Close the ends of an oil or fuel tank whose floor and long walls are one folded trough, 394 mm wide inside and 337 mm deep up to its lid, with inner corner radii of 4 mm. The end must stay tight under a full tank on a machine that jolts at three times gravity, about 9 kPa at the floor, and it has to leave a ledge inside the trough for a continuous seam. We need 240 a year.

A flat sheet that drops into the trough is enough: 394 × 337 mm, with its two lower corners rounded to 4 mm to match the folds. That close fit keeps the weld gap small all the way round. The top corners stay square, where the lid covers them.

I use 3 mm S235, which welds easily. Even if the full 9 kPa acted over the whole sheet, a plate held at its edges would see about 0.37 × 0.009 × 337² / 3² = 42 MPa. No pressed ribs are needed.

Because the sheet sits within the trough, the trough's edge can stand past it and carry a fillet weld from outside. A folded flange would add four bends and corner gaps to fill. The blank is laser-cut, symmetrical, and fits either end of either tank.

CAD program (CadQuery, mm):

```python
"""Tank end."""

import cadquery as cq

TANK_SIZE = (580, 340, 400)
TANK_T = 3

half = TANK_SIZE[2] / 2 - TANK_T
end = (
    cq.Workplane("YZ")
    .center((TANK_SIZE[1] + TANK_T) / 2, 0)
    .rect(TANK_SIZE[1] - TANK_T, 2 * half)
    .extrude(TANK_T / 2, both=True)
    .edges("|X and <Y")
    .fillet(4)
)

result = end
```
